Meltwater leaves an insulated ice bin through a bought valve, and this part connects the valve to the bin. The datum is the bin's outer face, on the drain's axis. The wall there is 30 mm thick: two HDPE skins with foam between, joined by an HDPE tube with a smooth 27 mm bore.

The valve has a G1/2 male shank (ISO 228) 44 mm long, with a shoulder 32 mm across; a 2 mm rubber ring of 30 mm diameter, squeezed to 1.7 mm, seals between the shoulder and this part. The shank should hardly enter the wall, so that the valve body and its lever stand clear of the bin, and at most 45 mm may project. Water pressure is 0.05 bar at 0 °C. No water may reach the foam in the wall. 3,000 a year.

HDPE is the choice because the sleeve can then be spin-welded to the bin, which seals the joint without glue. A spigot of 26.9 mm enters the hole by 20 mm and centres the sleeve; the shoulder of the 36 mm boss gives a weld ring 4.5 mm wide.

The boss projects 38 mm. With the rubber ring squeezed, 42.3 mm of the shank enters the sleeve, so it ends only 4.3 mm inside the wall's outer face. The thread is 46 mm deep, which leaves 3.7 mm spare, and the shank cannot bottom before the ring seals. Beyond the thread a 19 mm bore carries the water.

The wall outside the thread is 7.5 mm in the boss and 3 mm in the spigot. The flat outer end is 34 mm across inside its chamfer, enough for the whole ring. All of it is round, so I turn it from rod and tap it.

The part in FreeCAD (millimetres):

```python
"""Drain sleeve."""

import FreeCAD as App
import Part
from FreeCAD import Vector

DRAIN_D = 27
PIPE_D = 20.955
PIPE_CORE = 19.05
SLEEVE_D, SLEEVE_OUT, SLEEVE_IN, SLEEVE_THREAD = 36, 38, 20, 46
SPIGOT_D = DRAIN_D - 0.1

spigot, boss, root = SPIGOT_D / 2, SLEEVE_D / 2, SLEEVE_OUT - SLEEVE_THREAD
outside = [(spigot - 1, -SLEEVE_IN), (spigot, 1 - SLEEVE_IN), (spigot, 0), (boss, 0), (boss, SLEEVE_OUT - 1), (boss - 1, SLEEVE_OUT)]
bore = [(PIPE_D / 2 + 0.5, SLEEVE_OUT), (PIPE_D / 2, SLEEVE_OUT - 0.5), (PIPE_D / 2, root), (PIPE_CORE / 2, root)]

start = (PIPE_CORE / 2, -SLEEVE_IN)
profile = Part.makePolygon([Vector(r, 0, z) for r, z in [start, *outside, *bore, start]])
result = Part.Face(profile).revolve(Vector(0, 0, 0), Vector(0, 0, 1), 360)
Part.show(result)
```
